In a coating robot's piston drive, two plates stand either side of a pair of geared nuts. This part keeps the plates apart at each of their eight bolts.

- Distance between the plates' faces: 31.5 mm. It fills up exactly with nut, gear and thrust bearing, so it sets the nuts' end play.
- An M5 screw passes through the part and clamps it with about 4.5 kN.
- The drive can push the plates apart with 8 kN on four of the bolts; the clamping must outlast that.
- A gear of 72 mm tip radius turns beside it, its axis 79.9 mm from the bolt's.
- Inside the hull, up to 55 °C.
- 320 a year.

The length is what matters here: eight pieces must agree, or a plate tilts and one nut runs tight. So I turn them from 6061 bar and face both ends to one length, 31.6 mm.

The bore is 5.5 mm, free for the M5 screw. Bar of 9.525 mm needs no turning outside and leaves 79.9 - 72 - 4.8 = 3.1 mm to the gear's teeth.

The ring's section is π/4 x (9.525² - 5.5²) = 47.5 mm². Clamped with 4.5 kN it carries 95 MPa, about a third of the alloy's yield, so it takes no lasting set. But it does shorten elastically, by 95 / 69,000 x 31.6 = 0.04 mm, and nut, gear and bearing fill 31.5 mm: a spacer of just that length would leave the nuts no end play and pinch them by 0.04 mm. So it is 0.1 mm longer, which leaves them about 0.06 mm. The plates' 8 kN is 2 kN a bolt, less than the clamping, and the spacer stays pressed. Plain square ends and no other features: it can go in either way round.

CAD program (CadQuery, mm):

```python
"""Gear spacer. Turned to length, since it sets the nuts' end play."""

import cadquery as cq

PLATE_10 = 9.53
PLATE_13 = 12.7
BAR_10 = 9.525
CLEAR = {3: 3.4, 4: 4.5, 5: 5.5, 6: 6.6, 8: 9}
BARREL_L = 400
OUTLET_X = 30
NECK_FLANGE = 4
NECK_X = OUTLET_X + PLATE_10
BARREL_X = NECK_X + NECK_FLANGE
BARREL_SEAT = 3
GEAR_PLATE_X = BARREL_X + BARREL_L - BARREL_SEAT
GEAR_PLATE_FRONT = GEAR_PLATE_X + PLATE_13
GEAR_W = 12
THRUST_BALL_BEARING_H = 11  # height
NUT_SHOULDER = 3
NUT_FLANGE_T = 7
GEAR_X = GEAR_PLATE_FRONT + NUT_SHOULDER
THRUST_SEAT = 1.5
THRUST_X = GEAR_X + GEAR_W + NUT_FLANGE_T + THRUST_BALL_BEARING_H - THRUST_SEAT
SPACER_EXTRA = 0.1  # clamping takes 0.04 of it, the rest is the nuts' end play

d = BAR_10
bore = CLEAR[5]
length = THRUST_X - GEAR_PLATE_FRONT + SPACER_EXTRA

tube = cq.Workplane("XY").circle(d / 2).circle(bore / 2).extrude(length)

result = tube
```
